Close the top of a driverless truck's cabinet and carry its control panel. Datum: middle (x), wall fronts (y, rearward), floor.

Wall lips lie at 1,543 mm: outer faces x ±410, y 0 to 380, M5 threads at ±391, y 30, 110, 210, 350. The front cover's M5 are at ±386, −10.

An arch stands at ±215.5, 160 (M6 on 40 x 102, 36 mm cable ways, dowels at y 109); a plate welded under the roof locates and carries it. Beacon: 0, 120, three M4 on 70 mm. Aerials: ±283, 170, M8.

The panel begins at y −33, leans 17° from vertical and fills an opening 728 wide, 270 long, round-footed. Across and down it: screen cut-out 241 x 153 at 0, 102; 22 mm devices at 200, 56/114/172, 256, 116 and −200, 50/110; port 54 x 18 at 0, 222, M3 at ±36.

Lifted loads pass at y 430, and the backrest that rises with them at y 400, within x ±247; between the walls, keep 100 mm clear. 300 yearly.

Roof and panel meet along one straight line, so I make them from one sheet: 2 mm DC01, laser cut, with the panel folded down through 73° at a 6 mm inside radius. That saves a joint in the most visible place, and all the cut-outs come from the same laser program. It is powder coated.

The panel is 722 mm wide and 267 mm long, which leaves about 3 mm to its opening. Short reliefs beside the fold let it bend freely.

Between the walls the roof ends at y 320, 110 mm from a rising load. That alone would leave only 80 mm to the backrest, 20 mm short, so between x ±310 the edge is cut back to y 300, which leaves 100 mm. The corners that stay at y 320 are 102 mm from the backrest's. Only two 30 mm strips run on to y 380, over the wall lips, so that their last screws hold.

The top of the mast, just beneath, also reaches y 320 and needs the same 100 mm. The roof can't cure that: I ask the designers of mast and backrest for the missing 20 mm, and until they find it, the gap there is still too narrow.

The screw holes for walls and cover are 5.5 mm. For the arch's M6 screws and 6 mm dowels they are 9 mm, because the plate below locates the arch and the sheet must not compete with it. The 22 mm devices get 22.3 mm holes.

The model, in CadQuery:

```python
"""Roof. Roof and console in one sheet, with the roof's top on z = 0."""

import math
import cadquery as cq

HALF, BACK, ROOF = 410, 380, 1545
NOSE, BOW_R, CORNER_R, CORNER_FLAT = -126, 2100, 40, 8
SHEET = 2
WALL_LIP = 30
WALL_SCREW_X = 391
ROOF_SCREW_Y = (30, 110, 210, 350)
PANEL_HOLE = 22.3  # IEC 60947-5-1, 22 mm devices
COVER_T = 3.5
COVER_DRAFT = 3  # on the side returns
CREASE_Z, LEAN = 1240, 17
BROW_Y = NOSE + (ROOF - CREASE_Z) * math.tan(math.radians(LEAN))
CONSOLE_HALF, CONSOLE_DROP, CONSOLE_R, CONSOLE_CORNER, CONSOLE_BEND, CONSOLE_GAP = 361, 267, 660, 70, 6, 3
SCREEN_AT = (0, -102)
SCREEN_CUT = (241, 153)
START_AT, RESET_AT, KEY_AT, STOP_AT = (200, -56), (200, -114), (200, -172), (256, -116)
MODE_AT, SOCKET_AT = (-200, -50), (-200, -110)
PORT_AT, PORT_CUT, PORT_PITCH = (0, -222), (54, 18), 72
TAB_Y = -11
TAB_REACH = 20
COVER_HALF = HALF - 3  # at the corners; the draft widens it to the seam
ARCH_Y, ARCH_DEEP, ARCH_HALF, ARCH_W = 125, 70, 243, 55
FOOT_PITCH = (40, 102)
ARCH_WAY = 36
FOOT_X, FOOT_Y = ARCH_HALF - ARCH_W / 2, ARCH_Y + ARCH_DEEP / 2
BEACON_Y, BEACON_PCD = 120, 70
AERIAL_X, AERIAL_Y = 283, 170
MAST_Y = 225
MAST_W = 95
MAST_BACK = MAST_Y + MAST_W
REAR_CUT_X, REAR_CUT_Y = 310, 300  # keeps the rear edge 100 from the rising backrest
CLEAR = {3: 3.4, 4: 4.5, 5: 5.5, 6: 6.6, 8: 9, 10: 11, 12: 13.5}
SIDES = (-1, 1)
RIGHT = (1, 0, 0)


def polar(r, angle):
    return r * math.cos(math.radians(angle)), r * math.sin(math.radians(angle))


def circle_of(pcd, count, start=0):
    return [polar(pcd / 2, start + 360 * k / count) for k in range(count)]


def corners(pitch, middle=(0, 0)):
    return [(middle[0] + a * pitch[0] / 2, middle[1] + b * pitch[1] / 2) for a in SIDES for b in SIDES]


def pair(x, y):
    return [(-x, y), (x, y)]


def patch(x0, x1, y0, y1, r=0, plane="XY"):
    """A rectangle of sheet between given edges."""
    sheet = cq.Workplane(plane).moveTo((x0 + x1) / 2, (y0 + y1) / 2).rect(abs(x1 - x0), abs(y1 - y0)).extrude(-SHEET)
    return sheet.edges(cq.selectors.ParallelDirSelector(sheet.plane.zDir)).fillet(r) if r else sheet


def window(at, size, r, plane):
    """A rectangle of sheet round a given middle."""
    (x, y), (w, h) = at, size
    return patch(x - w / 2, x + w / 2, y - h / 2, y + h / 2, r, plane)


def cover_wall(y):
    """The inner face of the cover's side return, less the glue line."""
    draft = math.radians(COVER_DRAFT)
    corner_x = COVER_HALF - CORNER_R
    corner_y = NOSE + BOW_R - math.sqrt((BOW_R - CORNER_R) ** 2 + CORNER_FLAT**2 - corner_x**2)
    return corner_x + (CORNER_R - COVER_T) / math.cos(draft) + (y - corner_y) * math.tan(draft) - 0.05


TAB_X, TAB_RISE = polar(TAB_REACH, COVER_DRAFT)
COVER_SCREWS = pair(cover_wall(TAB_Y) - TAB_X, TAB_Y + TAB_RISE)
FOOT_SCREWS = [p for at in pair(FOOT_X, FOOT_Y) for p in corners(FOOT_PITCH, at)]
FOOT_DOWELS = pair(FOOT_X, FOOT_Y - FOOT_PITCH[1] / 2)
ROOF_SCREWS = [p for y in ROOF_SCREW_Y for p in pair(WALL_SCREW_X, y)]
BEACON_SCREWS = [(x, BEACON_Y + y) for x, y in circle_of(BEACON_PCD, 3, 90)]
DEVICES = (START_AT, RESET_AT, KEY_AT, STOP_AT, MODE_AT)


def shield(plane, half, low, r, corner, high):
    """The console's outline: two straight sides and a round foot."""
    x = half - corner
    drop = math.sqrt((r - corner) ** 2 - x**2)
    side_y = low + r - drop
    foot_x, foot_y = x * r / (r - corner), low + r - drop * r / (r - corner)
    return (
        cq.Workplane(plane)
        .moveTo(-half, high)
        .lineTo(-half, side_y)
        .tangentArcPoint((-foot_x, foot_y), relative=False)
        .threePointArc((0, low), (foot_x, foot_y))
        .tangentArcPoint((half, side_y), relative=False)
        .lineTo(half, high)
        .close()
    )


console = cq.Plane(
    origin=(0, BROW_Y, 0),
    xDir=RIGHT,
    normal=(0, -math.cos(math.radians(LEAN)), math.sin(math.radians(LEAN))),
)

roof = (
    patch(-HALF, HALF, BROW_Y, BACK, 5)
    .cut(patch(WALL_LIP - HALF, HALF - WALL_LIP, MAST_BACK, BACK + 10, 10))  # ends 110 from a rising load
    .cut(patch(-REAR_CUT_X, REAR_CUT_X, REAR_CUT_Y, BACK, 10))  # and 100 from its backrest
    .cut(patch(-CONSOLE_HALF - CONSOLE_GAP, CONSOLE_HALF + CONSOLE_GAP, BROW_Y, BROW_Y + 10))
    .copyWorkplane(cq.Workplane("XY"))
    .pushPoints(ROOF_SCREWS + COVER_SCREWS)
    .hole(CLEAR[5])
    .pushPoints(FOOT_SCREWS + FOOT_DOWELS)
    .hole(CLEAR[8])
    .pushPoints(pair(FOOT_X, FOOT_Y))
    .hole(ARCH_WAY)
    .pushPoints(BEACON_SCREWS)
    .hole(CLEAR[4])
    .pushPoints([(0, BEACON_Y)])
    .hole(16)
    .pushPoints(pair(AERIAL_X, AERIAL_Y))
    .hole(8.4)
)

# The bend between roof and console
foot = console.toWorldCoords((0, -20))
foot_inside = console.toWorldCoords((0, -20, -SHEET))
inside_y = BROW_Y + SHEET * math.tan(math.radians((90 - LEAN) / 2))
brow = (
    cq.Workplane("YZ")
    .polyline(
        [
            (BROW_Y + 12, 0),
            (BROW_Y, 0),
            (foot.y, foot.z),
            (foot_inside.y, foot_inside.z),
            (inside_y, -SHEET),
            (BROW_Y + 12, -SHEET),
        ]
    )
    .close()
    .extrude(CONSOLE_HALF, both=True)
)
brow = brow.edges("|X").edges(cq.selectors.NearestToPointSelector((0, inside_y, -SHEET))).fillet(CONSOLE_BEND)
brow = brow.edges("|X").edges(cq.selectors.NearestToPointSelector((0, BROW_Y, 0))).fillet(CONSOLE_BEND + SHEET)

panel = (
    shield(console, CONSOLE_HALF, -CONSOLE_DROP, CONSOLE_R, CONSOLE_CORNER, -15)
    .extrude(-SHEET)
    .pushPoints([*DEVICES, SOCKET_AT])
    .hole(PANEL_HOLE)
    .pushPoints(pair(PORT_PITCH / 2, PORT_AT[1]))
    .hole(CLEAR[3])
    .cut(window(SCREEN_AT, SCREEN_CUT, 3, console))
    .cut(window(PORT_AT, PORT_CUT, 3, console))
)

result = roof.union(brow).union(panel)
```
